Two parallel arms lift a robot's parcel tray about a hinge inside the body. Design the rear one. Datum: hinge axis, tray level; x toward the tray's middle, z up.

- Hub, 40 mm diameter, on the arm's front face: four M4 on a 30 mm circle at −16°, 74°, 164°, 254°; 4 mm dowels on the same circle at 29° and 209°. Their distance may scatter.
- Shaft collar, 18 mm, passes through at the hinge.
- Tray saddle, in front: three M4 screws come through it from the nose at x 88, 100, 112, z 54.5, and end in this arm. The tray's plate rests on the arm at z 60.5.
- Shell: 7 mm wide slot at z 47, x −22 to 124. Hands come near it.
- End stop at 55° of tilt: 13 mm rubber sleeve, 31 below the hinge.
- Loads: 280 N down at the saddle; 10 Nm against the stop.
- 3,000 a year.

A 7 mm slot leaves room for a flat blade, so the arm is laser-cut from 4 mm S235 with 1.5 mm of air on each side. Steel of that thickness also takes the M4 threads in which the saddle's screws end.

The blade is 30 wide and rises at 29° from a disc of 43 mm round the hub. Its top is cut level at z 60.5 to carry the plate. There are no lightening holes, so no finger can be caught in one as the arm sinks into the slot.

At the disc's edge the saddle's load has a lever of 81 mm: 280 × 81 = 22.7 Nm on 4 × 30² / 6 = 600 mm³, or 38 MPa.

A tail 10 mm wide meets the rubber sleeve at 55°. There 10 Nm is 323 N, which puts about 50 MPa into the tail where it leaves the disc.

One dowel fits a 4.02 hole. The other fits a slot 5 long that points at the first, so both carry torque even if their distance varies. The laser holds only about 0.1 mm, so it cuts both undersize; the hole is then reamed and the slot milled to 4.02.

CAD program (build123d, mm):

```python
"""Tray arm. The rear one, tapped for the saddle's screws. Drawn flat about the hinge axis: y here is the brief's z, and the hub lies on the face at z = 4."""

import math
from build123d import *

def polar(r, angle, about=(0, 0)):
    return (about[0] + r * math.cos(math.radians(angle)), about[1] + r * math.sin(math.radians(angle)))


HINGE_X, HINGE_Z, TILT = -100, 85, 55
WIDTH = 310
ARM_T = 4
FLOOR_Z = 162
TRAY_T = 3
TRAY_RIB_H = 7.5
CARRIER_Z = FLOOR_Z - TRAY_T - TRAY_RIB_H
CARRIER_T = 6
SADDLE_Z = CARRIER_Z - CARRIER_T
DOWEL_SLIP_D = 4.02
SECTOR_TEETH = 53
MESH_ANGLE = -34
KEY_ANGLE = MESH_ANGLE - 4 * 360 / SECTOR_TEETH
HUB_D = 40
HUB_PCD = 30
ARM_DOWEL_SLOT = (5, DOWEL_SLIP_D)  # it points at the arm's other dowel, so its flanks carry torque whatever the distance between the two
SHAFT_COLLAR_D = 18
ARM_ANGLE, ARM_W, ARM_END_X, ARM_SCREW_XS, ARM_SCREW_Z = 29, 30, 21, (-12, 0, 12), SADDLE_Z - 6
STOP_DROP = 31
SLEEVE_D = 13
CLEAR = {3: 3.4, 4: 4.5, 5: 5.5, 6: 6.6}  # ISO 273, medium


def outline(corners):
    """A face through corners (u, v) or (u, v, radius)."""
    turning = sum(a[0] * b[1] - a[1] * b[0] for a, b in zip(corners, [*corners[1:], corners[0]]))
    with BuildSketch(mode=Mode.PRIVATE) as sketch:
        Polygon(*[c[:2] for c in corners][::1 if turning > 0 else -1], align=None)
        for u, v, radius in (c for c in corners if len(c) == 3):
            fillet(sketch.vertices().sort_by_distance((u, v, 0))[0], radius)
    return sketch.sketch.face()


def hub_holes(turn=0):
    """Four screws and two dowels in either face of the hub, whose key lies at turn."""
    return [[polar(HUB_PCD / 2, turn + angle) for angle in angles] for angles in ((45, 135, 225, 315), (90, 270))]


(HUB_HOLES, HUB_DOWELS), (ARM_HOLES, (ARM_DOWEL_AT, ARM_SLOT_AT)) = hub_holes(), hub_holes(KEY_ANGLE)
ARM_SLOT_ANGLE = KEY_ANGLE + 90
ARM_HEAD_HOLES = [(x - HINGE_X, ARM_SCREW_Z - HINGE_Z) for x in ARM_SCREW_XS]
head_hole_d = 4

tail = [(-SLEEVE_D / 2 - 10, 0), (-SLEEVE_D / 2 - 10, -STOP_DROP - 6, 4), (-SLEEVE_D / 2, -STOP_DROP - 6, 2), (-SLEEVE_D / 2, 0)]
with BuildPart() as blade:
    with BuildSketch() as flat:
        Rectangle(WIDTH, ARM_W, rotation=ARM_ANGLE, align=(Align.MIN, Align.CENTER))
        Rectangle(2 * (ARM_END_X - HINGE_X), 2 * (SADDLE_Z - HINGE_Z), mode=Mode.INTERSECT)
        fillet(flat.vertices().sort_by(Axis.X)[2:], 3)
        Circle(HUB_D / 2 + 1.5)
        add(Rot(0, 0, -TILT) * outline(tail))
        for d, places in ((SHAFT_COLLAR_D + 0.4, [(0, 0)]), (CLEAR[4], ARM_HOLES), (DOWEL_SLIP_D, [ARM_DOWEL_AT]), (head_hole_d, ARM_HEAD_HOLES)):
            with Locations(*places):
                Circle(d / 2, mode=Mode.SUBTRACT)
        with Locations(ARM_SLOT_AT):
            SlotOverall(*ARM_DOWEL_SLOT, rotation=ARM_SLOT_ANGLE, mode=Mode.SUBTRACT)
    extrude(amount=ARM_T)

result = blade.part
```
